This is the middle housing of a 1.9 kW servo motor. It holds the stator, joins the two end castings and carries most of the heat away. Positions are from its front end, on the motor's axis.

- Length 142.8 mm; the end castings are 98.3 mm square.
- Front spigot: 85.97 mm, 5.5 mm long. Rear spigot: 88.97 mm, 6 mm long.
- Steel stator stack: 88.16 mm (+0.06/-0.035), 51.1 mm long, its front at 28.3 mm. It enters from the rear and must stay tight at 100 °C.
- A 4 x 6 mm pin at 76.4 mm, radial from below, clocks the stack. Its tip stands 42.6 mm from the axis.
- M4 screws: eight in front at (±43.8, ±25) and (±25, ±43.8); four behind at (±43.8, 25) and (±25, -43.8). Up to 9 mm enters.
- Four mounting bolts with 16 mm washers go in from behind at (±40.7, ±40.7); the washers seat level with the body's front end.
- 5,000 a year, painted.

The section is the same from end to end, so I extrude it in 6063-T6, which conducts heat well and needs no draft. It is then sawn, bored and tapped.

The bore steps up toward the rear: 86, 88, then 89 mm. The stack passes the rear register freely and stops on the 1 mm ledge at 28.3 mm, and one chucking cuts all three diameters true to each other. With an H7 seat the stack is 0.09 to 0.22 mm tight. Heated to 170 °C, the seat grows 0.30 mm and drops over it.

The corners are recessed for the bolts' washers, with a 9 mm radius at the root. A sharp root would leave 0.05 mm of wall at the rear register; the radius leaves 3.8 mm. Two shallow vees run along the left side and two along the right.

The M4 threads are 11 mm deep and sit in the thick ribs beside the recesses. The pin's hole is reamed to 3.98 mm for a press fit.

The part in CadQuery (millimetres):

```python
"""Body."""

from math import radians, tan
import cadquery as cq

frame = 98.3
half = frame / 2
flange_t = 10.2
rear_at = 153
body_length = rear_at - flange_t
shoulder = 31.5  # half the width of a side, between the corner recesses
recess_r = 9
vee_y, vee_w, vee_depth = 16.5, 11, 4
tie_far, tie_near = 43.8, 25  # the housing screws, in the ribs of the body
tie_thread = 11
pitch = {2.5: 0.45, 3: 0.5, 4: 0.7, 6: 1}
drill_point = 140
front_spigot_d = 86
stator_d = 88
sheet_t = 0.35
sheets = 146
stack = sheets * sheet_t
stack_at = 38.5
stack_end_at = stack_at + stack
guide_floor = 42.4
guide_pin, guide_at = (4, 6), stack_end_at - 3
dowel_tight = 0.02
rear_spigot_d = 89


def with_left(right):
    return right + [(-x, *rest) for x, *rest in reversed(right)]


def with_lower(upper):
    return [(x, -y, *rest) for x, y, *rest in reversed(upper) if y] + upper


def outline(corners):
    """A sketch through corners (x, y), or (x, y, radius) where they are rounded."""
    points = [corner[:2] for corner in corners]
    sketch = cq.Sketch().polygon(points + points[:1])
    for x, y, radius in (corner for corner in corners if len(corner) == 3):
        sketch = sketch.vertices(cq.selectors.NearestToPointSelector((x, y, 0))).fillet(radius).reset()
    return sketch


def revolved(corners):
    """The solid revolved about z, from corners (r, z)."""
    return cq.Workplane("XZ").polyline(corners).close().revolve(360, (0, 0, 0), (0, 1, 0))


def drill_depth(d, thread, spare=3):
    return thread + spare * pitch[d]


def tapped_hole(d, thread, spare=3):
    """A blind tapped hole from z = 0 downward, drilled some spare pitches deeper."""
    core, deep = (d - pitch[d]) / 2, drill_depth(d, thread, spare)
    return revolved([(0, 0), (d / 2, 0), (d / 2, -thread), (core, -thread), (core, -deep),
                     (0, -deep - core / tan(radians(drill_point / 2)))])


front_ties = with_left(with_lower([(tie_far, tie_near), (tie_near, tie_far)]))
rear_ties = with_left([(tie_near, -tie_far), (tie_far, tie_near)])


def body_corners():
    vee = [(half, vee_y - vee_w / 2), (half - vee_depth, vee_y, 1), (half, vee_y + vee_w / 2)]
    return with_left(with_lower(vee + [(half, shoulder, 2), (shoulder, shoulder, recess_r), (shoulder, half, 3)]))


stator_stop = stack_at - flange_t
body_bore = [(front_spigot_d / 2 + 0.6, 0), (front_spigot_d / 2, 1.2), (front_spigot_d / 2, stator_stop),
             (stator_d / 2, stator_stop), (stator_d / 2, stator_stop + stack + 1),
             (rear_spigot_d / 2, stator_stop + stack + 3), (rear_spigot_d / 2, body_length - 1.2),
             (rear_spigot_d / 2 + 0.6, body_length)]

rear_hole = tapped_hole(4, tie_thread)
front_hole = rear_hole.mirror("XY")
front_holes = cq.Workplane("XY").pushPoints(front_ties).eachpoint(
    lambda loc: front_hole.val().moved(loc), useLocalCoordinates=True)
rear_holes = cq.Workplane("XY", origin=(0, 0, body_length)).pushPoints(rear_ties).eachpoint(
    lambda loc: rear_hole.val().moved(loc), useLocalCoordinates=True)

# Reamed hole in the underside for the stator's guide pin
guide_hole = (
    cq.Workplane("XZ", origin=(0, -half, guide_at - flange_t))
    .circle((guide_pin[0] - dowel_tight) / 2)
    .extrude(-(half - guide_floor))
)

body = (
    cq.Workplane("XY")
    .placeSketch(outline(body_corners()))
    .extrude(body_length)
    .cut(revolved([(0, 0), *body_bore, (0, body_length)]))
    .cut(front_holes)
    .cut(rear_holes)
    .cut(guide_hole)
)

result = body
```
